A 175 mm fan impeller runs behind a 120 mm round air inlet in sheet metal. Keep fingers and objects out: a 12.5 mm ball must not enter, and we want gaps under 8 mm. Block as little air as possible.

The guard sits on the outside of the sheet. It must not come off from that side. Four 2.9 x 9.5 mm tapping screws on a 110 mm square, centred on the inlet, come through from inside. They first pass a 2 mm flange and then 1 to 1.7 mm of sheet.

One of the two guards in each unit projects through a 150 mm square cut-out in a cabinet wall, so the same piece must pass that. Air is at −5 to 55 °C. We need 4,000 a year, from a mould that opens straight.

The screws come from behind, so the face can stay closed over blind bosses. I mould the guard in ABS V0 as a shallow box, 146 mm square and 8.5 mm high, which leaves 2 mm a side in the cut-out.

Five rings at 10.2 mm pitch and two crossing bars fill the 120 mm opening. Bars 2.6 mm wide leave 7.6 mm between rings and 7.7 mm at the rim, and about three quarters of the opening stays free. They are 7.5 mm deep, which makes thin bars stiff against a push, and they narrow towards the back so that the core draws out.

After the flange and sheet, 5.8 to 6.5 mm of screw is left. The 2.3 mm pilot holes are 7.1 mm deep, so no screw bottoms, and 1.4 mm of face remains over them. Skirt and inner collar are 2 mm thick.

The model, in CadQuery:

```python
"""Guard."""

import cadquery as cq

INLET_D = 120
GUARD, GUARD_H, GUARD_R, GUARD_WALL = 146, 8.5, 3, 2
GUARD_RINGS, RING_PITCH, BAR_W, BAR_H = 5, 10.2, 2.6, 7.5  # gaps under 8, ISO 13857
GUARD_SCREWS = 110
PILOT = 2.3
BOSS = 6

r, under = INLET_D / 2, GUARD_H - GUARD_WALL
inner = GUARD - 2 * GUARD_WALL

outline = cq.Sketch().rect(GUARD, GUARD).vertices().fillet(GUARD_R).reset()
guard = (
    cq.Workplane("XY")
    .placeSketch(outline)
    .extrude(GUARD_H, taper=1)
    .faces(">Z")
    .edges()
    .fillet(1)
)

recess = cq.Sketch().rect(inner, inner).vertices().fillet(GUARD_R - GUARD_WALL).reset()
pocket = (
    cq.Workplane("XY")
    .placeSketch(recess)
    .extrude(under, taper=1)
    .faces(">Z")
    .edges()
    .fillet(0.6)
)
guard = guard.cut(pocket)

guard = guard.union(
    cq.Workplane(obj=cq.Solid.makeCone(r + GUARD_WALL, r + GUARD_WALL + 0.15, under))
)
guard = guard.cut(cq.Workplane(obj=cq.Solid.makeCone(r + 0.15, r, GUARD_H)))

bar_z = GUARD_H - BAR_H / 2
for n in range(GUARD_RINGS):
    bar = cq.Sketch().push([((n + 1) * RING_PITCH, bar_z)]).trapezoid(BAR_W, BAR_H, 88, angle=180).reset()
    guard = guard.union(
        cq.Workplane("XZ").placeSketch(bar).revolve(360, (0, 0, 0), (0, 1, 0))
    )

spoke = cq.Sketch().push([(0, bar_z)]).trapezoid(BAR_W, BAR_H, 88, angle=180).reset()
for plane in ("XZ", "YZ"):  # spokes
    guard = guard.union(cq.Workplane(plane).placeSketch(spoke).extrude(r + 1, both=True))

screws = cq.Workplane("XY").rarray(GUARD_SCREWS, GUARD_SCREWS, 2, 2)
boss = cq.Solid.makeCone(BOSS / 2, BOSS / 2 + 0.15, under)
guard = guard.union(screws.eachpoint(lambda loc: boss.moved(loc)))
guard = guard.cut(screws.circle(PILOT / 2).extrude(under + 0.6))

result = guard
```
